Sixteen flat cables plug into one circuit board, and each plug must go in one way round only.
- Datum: the board's face at the connector's centre. The board is 1.6 mm thick, and the pins are soldered on its far side.
- Plug: 24.9 x 6.1 mm, 16 contacts in two rows at 2.54 mm, each for a 0.64 mm square pin and 6.5 mm deep. A key 3.8 mm wide stands 1 mm out of the middle of one long side.
- Neighbours stand 38 mm apart along the row, and the next row is 16 mm away.
- Up to 0.75 A a cable.
- Plugs are pushed in and pulled out by hand, without sight of the pins.
- Yearly need: 640.

Blind plugging bends bare pins, so they stand inside a box that guides the plug first. The box is 27.9 x 8.9 x 9 mm with 1.2 mm walls, and leaves the plug 0.3 mm at each end and 0.2 mm at each side. The pins rise 6 mm from a 2.6 mm floor and end 0.4 mm below the rim, where nothing can catch them.

Pins that stopped on the floor would end 2.6 mm above the board, with nothing to solder. Each pin therefore runs on through the floor and 3 mm below the body, which leaves 1.4 mm to solder behind the 1.6 mm board. The board's designer is asked for a plated hole of 1 mm for each of the 16 pins, which measure 0.91 mm across their corners.

One long wall has a 4.5 mm slot for the plug's key. Turned round, the key meets the closed wall.

The body is PBT, which stands soldering heat, and the pins are 0.64 mm square brass. At 640 a year a mould of our own makes no sense. The shape therefore keeps to the common 2.54 mm box, which is moulded in bulk and bought.

The model, in CadQuery:

```python
"""Vial header."""

import cadquery as cq

PIN = 2.54
PIN_W = 0.64
PIN_OUT = 6
PIN_TAIL = 3  # below the body, to be soldered behind the board
BOX_W = 8.9
BOX_H = 9
BOX_WALL = 1.2
BOX_FLOOR = 2.6
columns = 8

length = (columns + 3) * PIN
header = cq.Workplane("XY").rect(length, BOX_W).extrude(BOX_H)
header = header.cut(
    cq.Workplane("XY", origin=(0, 0, BOX_FLOOR))
    .rect(length - 2 * BOX_WALL, BOX_W - 2 * BOX_WALL)
    .extrude(BOX_H)
)
# keyway
header = header.cut(
    cq.Workplane("XY", origin=(0, -BOX_W / 2, BOX_FLOOR))
    .rect(4.5, BOX_W / 2)
    .extrude(BOX_H)
)
# pins, through the floor
pins = (
    cq.Workplane("XY", origin=(0, 0, -PIN_TAIL))
    .rarray(PIN, PIN, columns, 2)
    .rect(PIN_W, PIN_W)
    .extrude(PIN_TAIL + BOX_FLOOR + PIN_OUT)
)

result = header.union(pins)
```
